A heading sensor in an underwater vehicle has to sit well above the current-carrying deck, level with it and away from iron. This part holds it there, over the computer.

Measured from the centre of four post tops, which lie in one plane:
- The posts have M4 threads at x ±57, y ±14 mm, and 7 mm hexagons.
- The sensor is 40 wide, 42 long and 21 mm high, and weighs 65 g. It has two M3 threads in its underside, 7 mm deep, at x ±14 on the centre line.
- The post plane is 40 mm above the axis of the hull, whose bore is 184 mm.
- The computer's fan ends 22 mm below the post plane and needs its air.
- The air is dry, at up to 50 °C.
- One is wanted each year.

The sensor reads the earth's field, so the part must not be magnetic. The load is only 65 g. A printed PA12 plate does both and needs no tooling.

It is flat, 128 × 48 mm and 7 thick, with 5 mm corners. Four 4.5 mm holes sit over the posts, on a 114 × 28 mm pattern, and leave at least 4.7 mm to the edges. The plate overhangs the 42 mm sensor by 3 mm at front and back.

The sensor is held from below through two 3.4 mm holes. Through 7 mm of plate, a 12 mm screw reaches 5 mm into the sensor's 7 mm threads, so it holds without touching bottom.

Nothing hangs under the plate but those two screw heads, which keeps the gap over the fan open. The upper corners are about 79 mm from the hull's axis, well inside the 92 mm of the bore.

CAD program (build123d, mm):

```python
"""Shelf."""

from build123d import *

CLEAR = {3: 3.4, 4: 4.5, 5: 5.5, 6: 6.6, 10: 10.2}
SHELF_T = 7
SHELF_SIZE = (128, 48)
SHELF_HOLES = (114, 28)
INERTIAL_SCREW_X = 14

with BuildPart() as shelf:
    with BuildSketch():
        RectangleRounded(*SHELF_SIZE, 5)
        with GridLocations(*SHELF_HOLES, 2, 2):
            Circle(CLEAR[4] / 2, mode=Mode.SUBTRACT)
        with GridLocations(2 * INERTIAL_SCREW_X, 0, 2, 1):
            Circle(CLEAR[3] / 2, mode=Mode.SUBTRACT)
    extrude(amount=SHELF_T)

result = shelf.part
```
